A robot's laser scanner must be set level after assembly, or its beam meets the floor or passes over obstacles. This part lies between the scanner and a fixed support and makes the adjustment possible.

Seen from above, from the scanner's middle, y forward:

- Scanner: 0.25 kg, base 60 by 60 mm; M3 threads 7 deep at (±22, 10); plugs 32 by 12 mm leave downward at (0, −14).
- Support: flat top 104 wide and 92 long, centred under the scanner, with M4 threads at (±40, −20) and (0, 37).
- Rubber sleeves, 10 across, stand between support and part round the M4 screws. They are squeezed to 8 mm high, give or take 1.
- The M4 screws are turned from above with the scanner in place; their heads are 7 mm across.

The series needs 60 a year, for indoor use.

Three screws define a plane without rocking, so a flat plate with three holes outside the scanner's base is enough. With 1 mm up or down at each sleeve, the plate tilts up to 2 in 57 fore and aft, about 2°.

It is laser cut from 3 mm 5052 and tumbled; there are no folds to spoil its flatness. At 96 by 76 it keeps 8 mm from the M4 holes' centres to the nearest edges and stays within the support. Those holes are 4.8, so the screws can lean a little as the plate tilts.

M3 screws come up from below through 3.4 holes. An opening of 40 by 20 lets the scanner's plugs through with 4 to spare all round.

The model, in build123d:

```python
"""Scanner plate."""

from build123d import *

SCANNER_PLATE_T = 3
SIDES = (1, -1)
CLEAR = {3: 3.4, 4: 4.5, 5: 5.5, 6: 6.6}
CUT = Mode.SUBTRACT


def both(points):
    """The points of the right side, then those of the left."""
    return [(s * x, y) for s in SIDES for x, y in points]


LEVEL_SCREWS = [(40, -20), (-40, -20), (0, 37)]  # outside the scanner's base, where a key reaches them from above
SCANNER_HOLES = both([(22, 10)])


def rounds(points, d, mode=CUT):
    with Locations(*points):
        Circle(d / 2, mode=mode)


SCANNER_WAY = (40, 20, -14)  # width, length and place of the opening under the scanner's plugs

with BuildPart() as part:
    with BuildSketch():
        with Locations((0, 7)):
            RectangleRounded(96, 76, 6)
        rounds(LEVEL_SCREWS, 4.8)
        rounds(SCANNER_HOLES, CLEAR[3])
        with Locations((0, SCANNER_WAY[2])):
            RectangleRounded(*SCANNER_WAY[:2], 5, mode=CUT)
    extrude(amount=SCANNER_PLATE_T)

result = part.part
```
